We need the strip that protects a robotic mower's left flank where it scrapes along walls and kerbs at up to 1 m/s. It carries none of the mower's weight. Datum: ground level, midway between the cutter axes; x to the left, y to the rear.

It sits against the chassis rim, a lip from z = 47 to 50 whose upright edge runs straight from (237, -54) to (230, 84) and curves inward at both ends. Three pads 6.4 mm wide stand on the rim, flush with that edge, and rise to z = 58.5. They have clearance holes of 3.2 mm at z = 54, square to the edge, at y = -40, 15 and 70. The holes are 8 mm deep and are reached from inside. The chassis is moulded through a gate on the rim's edge, between y = -62 and -48, which needs 0.5 mm of room. The body shell's lower edge is at z = 59 as far back as y = 111, and its side runs from x = 242 at y = -78 to x = 231 at y = 162. The front wheel's tread reaches out to x = 209 and back to y = -122; the rear tyre reaches out to x = 223.5 and forward to y = 133. The shelter allows x = 300. Sun, rain and fertiliser all reach it. 50,000 a year.

This part gets scraped and must give without cracking, so I use unfilled PP, moulded and coloured through so that scratches don't show a base colour. It must be an impact copolymer with a UV stabiliser, because plain PP turns brittle in sun and in frost.

It reaches x = 261 and runs from y = -132 to 143. A solid strip that wide would sink and cool slowly, so it is two hollow bands side by side. The outer one, about 15 mm wide, opens downward and has four cross ribs. The inner one opens upward, under the shell's edge, and stops at z = 58.6, 0.4 mm below it. Both pull straight along z.

The inner band needs drains: about 5 mm of its mouth lies outside the shell and catches the rain that runs off it, and the screw blocks divide it into four closed troughs. Each trough has a slot of 4 x 10 mm through its floor, which the tool cores along z. A round 4 mm hole could hold some water back by surface tension, and one grass clipping could block it.

Three blocks in the inner band stand behind the rim's holes and take 2.9 mm thread-forming screws, driven from inside so that no head shows or catches. Their 2.3 mm holes lie across the pull and are drilled in a jig, which saves a slide in the tool. The outer band rises to z = 78 at the front end and 76 at the rear, clear of the shell.

CAD program (build123d, mm):

```python
"""Left side guard. The outer band is hollow from below, with four ribs; the inner band is hollow from above and takes the screws."""

import math
from build123d import *

SKIN = 2.5
PILOT = {2.9: 2.3, 3.5: 2.8, 4.2: 3.3}  # for thread-forming screws
PITCH = {3: 0.5, 4: 0.7, 8: 1}
Z = Vector(0, 0, 1)


def tan(degrees):
    return math.tan(math.radians(degrees))


def polar(r, degrees):
    return r * math.cos(math.radians(degrees)), r * math.sin(math.radians(degrees))


def rect(x0, x1, y0, y1, r=0):
    return [(x0, y0, r), (x1, y0, r), (x1, y1, r), (x0, y1, r)]


def outline(corners, z=0, inset=0):
    """A closed wire at height z through corners (x, y) or (x, y, radius), moved inward by inset."""
    if sum(a[0] * b[1] - b[0] * a[1] for a, b in zip(corners, [*corners[1:], corners[0]])) < 0:
        corners = corners[::-1]
    points, bends, edges = [Vector(c[0], c[1], z) for c in corners], [], []
    for k, p in enumerate(points):
        u, v = (p - points[k - 1]).normalized(), (points[(k + 1) % len(points)] - p).normalized()
        turn, middle = math.atan2(u.cross(v).Z, u.dot(v)), Z.cross(u + v).normalized()
        p += middle * (inset / math.cos(turn / 2))
        if len(corners[k]) > 2 and corners[k][2]:
            r = max(corners[k][2] - math.copysign(1, turn) * inset, 0.4)
            reach = r * abs(math.tan(turn / 2))
            bends.append((p - u * reach, p + middle * math.copysign(r / math.cos(turn / 2) - r, turn), p + v * reach))
        else:
            bends.append((p,))
    for bend, following in zip(bends, [*bends[1:], bends[0]]):
        if len(bend) > 1:
            edges.append(Edge.make_three_point_arc(*bend))
        edges.append(Edge.make_line(bend[-1], following[0]))
    return Wire(edges)


def tiers(corners, *levels):
    """A solid through one outline at several levels (z, inset)."""
    return Solid.make_loft([outline(corners, z, inset) for z, inset in levels], ruled=True)


def prism(corners, z0, z1, draft=0, inset=0):
    """The outline at z0, narrowing toward z1 by the draft in degrees."""
    if not draft:
        return Solid.extrude(Face(outline(corners, z0, inset)), Z * (z1 - z0))
    return tiers(corners, (z0, inset), (z1, inset + abs(z1 - z0) * tan(draft)))


def block(x0, x1, y0, y1, z0, z1, draft=0, r=0):
    return prism(rect(x0, x1, y0, y1, r), z0, z1, draft)


def along_x(corners, x0, x1, draft=0, inset=0):
    """A side view (y, z), drawn out from x0 to x1."""
    return Plane.YZ * prism(corners, x0, x1, draft, inset)


def lathe(*profile):
    """The half section (r, z) or (r, z, radius), for a revolve about z."""
    return Plane.XZ * Face(outline(list(profile)))


def turned(*profile):
    return Solid.revolve(lathe(*profile), 360, Axis.Z)


def drilled(holes):
    """What a drill and a tap leave of each hole (at, along, d, depth) or (at, along, thread, depth, thread depth)."""
    out = []
    for at, along, d, depth, *tapped in holes:
        core = d - PITCH[d] if tapped else d
        mouth = [(d / 2, -0.5), (d / 2, tapped[0]), (core / 2, tapped[0])] if tapped else [(d / 2, -0.5)]
        out.append(Plane(at, z_dir=along) * turned((0, -0.5), *mouth, (core / 2, depth - 0.3 * core), (0, depth)))
    return out


def cut(solids):
    add(solids, mode=Mode.SUBTRACT)


GUARD_SCREW_YS, GUARD_SCREW_Z, FLANK_ANGLE = (-40, 15, 70), 54, 2.83
FLANK = Pos(238, -71, 0) * Rot(0, 0, FLANK_ANGLE)  # y runs back along the rim's outer edge
FLANK_WAY = Vector(*polar(1, FLANK_ANGLE))
GUARD_PLAN = [
    (233.5, -132, 5), (253.5, -101, 60), (261.5, -72, 60), (251, 143, 5), (227.6, 143, 4), (238.05, -71, 40), (235, -94, 40),
    (213, -132, 4),
]
GUARD_LOW, GUARD_HIGH, GUARD_RIBS = 42, 58.6, (-72, -19, 32, 84)
GUARD_DRAIN_YS = (-60, -12, 42, 107)  # one in each trough that the screw blocks leave


def guard_holes(side):
    spots = [(FLANK * Pos(-1, y + 71)).position for y in GUARD_SCREW_YS]
    return [((side * p.X, p.Y, GUARD_SCREW_Z), (side * FLANK_WAY.X, FLANK_WAY.Y, 0), PILOT[2.9], 11.4) for p in spots]


holes = True

band = [
    (233.5, -132, 5), (253.5, -101, 60), (261.5, -72, 60), (251, 143, 5), (236.4, 143, 4), (246.8, -72, 45), (241.5, -96, 45),
    (223, -132, 4),
]
side = [(-140, 30), (150, 30), (150, 76), (124, 76, 4), (116, GUARD_HIGH), (-90, GUARD_HIGH), (-100, 78, 4), (-140, 78)]
with BuildPart() as guard:
    add(prism(GUARD_PLAN, GUARD_LOW, GUARD_HIGH, 0.6))
    cut(prism(GUARD_PLAN, GUARD_HIGH + 1, GUARD_LOW + SKIN, 1, 2))
    add([
        prism(band, GUARD_LOW + 1, 80, 1, 0.2) & along_x(side, 200, 270),
        *[FLANK * block(1, 11, y + 67.9, y + 74.1, GUARD_LOW + 1, GUARD_HIGH, 0.7) for y in GUARD_SCREW_YS],
    ])
    pockets = prism(band, GUARD_LOW - 1, 80, 1.2, 2.3) & along_x(side, 200, 270, inset=SKIN)
    cut(pockets.cut(*[block(230, 270, y - 0.9, y + 0.9, GUARD_LOW, 80, -0.5) for y in GUARD_RIBS]).solids())
    cut(FLANK * block(-2, 0.5, 9, 23, GUARD_LOW + 3, GUARD_HIGH + 1, -0.6))  # clears the gate of the chassis
    cut([FLANK * block(3.7, 7.7, y + 66, y + 76, GUARD_LOW - 1, GUARD_LOW + SKIN + 1, -1, 1.5) for y in GUARD_DRAIN_YS])  # drain slots
    if holes:
        cut(drilled(guard_holes(1)))

result = guard.part
```
